The dial shows the time and carries the movement in a desk clock's steel case of 98.4 mm bore. Positions are forward of the case's centre plane. It goes in from behind and must be held from behind by two steel lugs at three and nine o'clock, 5 mm wide and 2 mm proud, with front faces at 1.15 mm, and by two 2.3 mm pins, centred at 0, that enter later at twelve and six to 44.8 mm radius. Riveted bush ends, 5.2 mm across and 0.5 mm proud, surround the pins. A ring presses on the face at 5.1 mm with 27 N; its four fingers, 7 mm wide, pass midway between these supports outside 44.5 mm radius. The back cover stops against the dial at -2.5 mm. The movement, 56 mm square with an M8 bush, sits at 2.3 mm behind a 1 mm rubber washer. 20,000 a year.

Lugs that are already in place, and pins that come later, suggest a bayonet. The dial passes the lugs by notches, turns 7 degrees, and rests on them with two steps in its skirt, whose ends stop the turn. The pins then enter forks with 2.4 mm slots, which lock it with twelve at the top.

White ABS moulds all this in one piece. The face is 1.8 mm thick and 98 mm across, and the skirt reaches back to -2.5 mm to stop the cover. Four more notches let the fingers through. Steps and forks open to the back, so the mould needs no slides.

An 8.3 mm hole takes the bush. Two ribs, 56.5 mm apart and 3 mm high, reach past the rubber washer and keep the movement from turning. The hour and minute ticks are sunk 0.3 mm. A flat, 0.6 mm deep in the skirt, keeps the gate's stub off the case.

CAD program (FreeCAD, mm):

```python
"""Dial."""

import FreeCAD as App
import Part
from FreeCAD import Vector
from math import atan2, cos, pi, radians, sin, sqrt, tan

SHEET = 0.8  # steel of the case and its back cover
CASE_R = 50
ROLL_D = 5.2
PEG_D = 2.3
BORE_R = CASE_R - SHEET
RIM_Z, RIM_BEND_R, RIM_ANGLE, RIM_L = -4.8, 1.2, 35, 1.4
RIM_SIN, RIM_COS = sin(radians(RIM_ANGLE)), cos(radians(RIM_ANGLE))
LIP_Z = RIM_Z + RIM_BEND_R * RIM_SIN + RIM_L * RIM_COS
FINGERS = 4
FINGER_ANGLE = 45
FINGER_W = 7
FINGER_PLAY = 0.25
MOVEMENT_Z = 2.3
MOVEMENT_W = 56
BUSH_D = 8
RUBBER_T = 1
DIAL_R, DIAL_T, DIAL_HOLE, DRAFT = BORE_R - 0.2, 1.8, BUSH_D + 0.3, 1
DIAL_EDGE, DIAL_BACK = LIP_Z + SHEET * RIM_SIN, MOVEMENT_Z + RUBBER_T
DIAL_FACE = DIAL_BACK + DIAL_T
NOTCH_W, NOTCH_D, FINGER_NOTCH_D, RIB_T, RIB_L, RIB_H, ROOT_R = ROLL_D + 0.8, 1, 4.8, 1, 30, 3, 0.4
FORK_R, FORK_W, FORK_T, FORK_PLAY = 47.1, 9, 2.6, 0.1
GATE_ANGLE, GATE_SINK, GATE_BLEND_R = FINGER_ANGLE / 2, 0.6, 12  # a flat on the skirt keeps the gate's vestige off the case
TICK_R, TICK_DEPTH, HOUR_TICK, MINUTE_TICK = 38, 0.3, (7, 1.8), (3, 0.8)
BAYONET_W = 5
BAYONET_TURN, BAYONET_PLAY, ENTRY_D = 7, 0.2, 3.5
BAYONET_SEAT = PEG_D / 2  # level with the pins' tips

ORIGIN, X_AXIS, Z_AXIS = Vector(0, 0, 0), Vector(1, 0, 0), Vector(0, 0, 1)


def drafted_block(length, width, height):
    """A block centred on the origin that narrows away from z = 0, downwards if the height is negative."""
    h = abs(height)
    x, y = length / 2, width / 2
    end_x, end_y = x - h * tan(radians(DRAFT)), y - h * tan(radians(DRAFT))
    wedge = Part.makeWedge(-x, 0, -y, -end_y, -end_x, x, h, y, end_y, end_x)  # rises along y
    return wedge.rotated(ORIGIN, X_AXIS, 90 if height > 0 else -90)


def dial_notches():
    """Two clear the riveted bush ends, four pass these and the lugs before the turn, and four let the fingers through."""
    plates = []  # their tops, level with the dial's edge, give the outlines
    for start, count, depth, width in (
        (90, 2, NOTCH_D, NOTCH_W),
        (BAYONET_TURN, 4, ENTRY_D, NOTCH_W),
        (FINGER_ANGLE, FINGERS, FINGER_NOTCH_D, FINGER_W + FINGER_PLAY),
    ):
        plate = Part.makeBox(2 * depth, width, 1, Vector(DIAL_R - depth, -width / 2, DIAL_EDGE - 1))
        for i in range(count):
            plates.append(plate.rotated(ORIGIN, Z_AXIS, start + i * 360 / count))
    outlines = plates[0].fuse(plates[1:]).removeSplitter()
    spread = (DIAL_FACE - DIAL_EDGE) * tan(radians(DRAFT))
    notches = []
    for face in outlines.Faces:
        if face.CenterOfMass.z > DIAL_EDGE - 0.1:
            low = face.OuterWire
            high = low.makeOffset2D(spread, 2).Wires[0]  # 2 keeps the corners sharp
            notches.append(Part.makeLoft([low, high.translated(Vector(0, 0, DIAL_FACE - DIAL_EDGE))], True))
    return notches


def bayonet_seats():
    """Two steps in the dial's skirt lie on the lugs, and their ends stop the turn with the forks at twelve and six."""
    y = BAYONET_W / 2 - BAYONET_PLAY
    seat = drafted_block(ENTRY_D + DIAL_T, 2 * BAYONET_W, BAYONET_SEAT - DIAL_EDGE)
    return [seat.translated(Vector(DIAL_R, y, DIAL_EDGE)), seat.translated(Vector(-DIAL_R, -y, DIAL_EDGE))]


def skirt_outline(inset, z):
    """A circle with a flat towards +x, blended at both ends."""
    r, blend_r = DIAL_R - inset, GATE_BLEND_R - inset
    flat = r - GATE_SINK
    x = flat - blend_r  # centre of the blend
    y = sqrt((r - blend_r) ** 2 - x**2)
    angle = atan2(y, x)
    curves = [
        Part.LineSegment(Vector(flat, -y, z), Vector(flat, y, z)),
        Part.ArcOfCircle(Part.Circle(Vector(x, y, z), Z_AXIS, blend_r), 0, angle),
        Part.ArcOfCircle(Part.Circle(Vector(0, 0, z), Z_AXIS, r), angle, 2 * pi - angle),
        Part.ArcOfCircle(Part.Circle(Vector(x, -y, z), Z_AXIS, blend_r), 2 * pi - angle, 2 * pi),
    ]
    return Part.Wire([curve.toShape() for curve in curves])


def skirt_form(inset, top):
    """The outside of the dial, or with an inset its inside; the gate's flat lies between a seat and a finger's notch."""
    low = skirt_outline(inset, DIAL_EDGE)
    high = skirt_outline(inset + (top - DIAL_EDGE) * tan(radians(DRAFT)), top)
    return Part.makeLoft([low, high], True, True).rotated(ORIGIN, Z_AXIS, -GATE_ANGLE)


# the skirt lies in the case, and its edge stops the cover
inside = skirt_form(DIAL_T, DIAL_BACK)
inside_top = max(inside.Faces, key=lambda face: face.CenterOfMass.z)
inside = inside.makeFillet(DIAL_T / 2, inside_top.Edges)
dial = skirt_form(0, DIAL_FACE).cut(inside)

# forks take the pins' tips, with twelve at the top
fork = drafted_block(FORK_W, FORK_T, DIAL_EDGE - DIAL_BACK)
forks = [fork.translated(Vector(0, y, DIAL_BACK)) for y in (-FORK_R, FORK_R)]

slot_r = (PEG_D + FORK_PLAY) / 2
slot_z = PEG_D / 2 - slot_r  # centre of the slot's round end
slot_arc = Part.Arc(
    Vector(slot_r, -CASE_R, slot_z),
    Vector(0, -CASE_R, slot_z + slot_r),
    Vector(-slot_r, -CASE_R, slot_z),
).toShape()
slot_sides = Part.makePolygon(
    [
        Vector(-slot_r, -CASE_R, slot_z),
        Vector(-slot_r, -CASE_R, slot_z - DIAL_BACK),
        Vector(slot_r, -CASE_R, slot_z - DIAL_BACK),
        Vector(slot_r, -CASE_R, slot_z),
    ]
)
fork_slot = Part.Face(Part.Wire([slot_arc] + slot_sides.Edges)).extrude(Vector(0, 2 * CASE_R, 0))
dial = dial.fuse(forks).cut(fork_slot).cut(dial_notches()).cut(bayonet_seats())

# ribs key the movement
rib_x = (MOVEMENT_W + RIB_T + 0.5) / 2
rib = drafted_block(RIB_T, RIB_L, -RIB_H)
ribs = [rib.translated(Vector(x, 0, DIAL_BACK)) for x in (-rib_x, rib_x)]
dial = dial.fuse(ribs).removeSplitter()
roots = App.BoundBox(
    -rib_x - RIB_T, -RIB_L / 2 - 1, DIAL_BACK - 0.1,
    rib_x + RIB_T, RIB_L / 2 + 1, DIAL_BACK + 0.1,
)
dial = dial.makeFillet(ROOT_R, [edge for edge in dial.Edges if roots.isInside(edge.BoundBox)])

for count, (length, width) in ((12, HOUR_TICK), (60, MINUTE_TICK)):
    tick = Part.makeBox(
        length, width, TICK_DEPTH, Vector(TICK_R - length, -width / 2, DIAL_FACE - TICK_DEPTH)
    )
    dial = dial.cut([tick.rotated(ORIGIN, Z_AXIS, i * 360 / count) for i in range(count)])

hole = Part.makeCylinder(DIAL_HOLE / 2, DIAL_FACE - DIAL_EDGE + 2, Vector(0, 0, DIAL_EDGE - 1))
result = dial.cut(hole).removeSplitter()
Part.show(result)
```
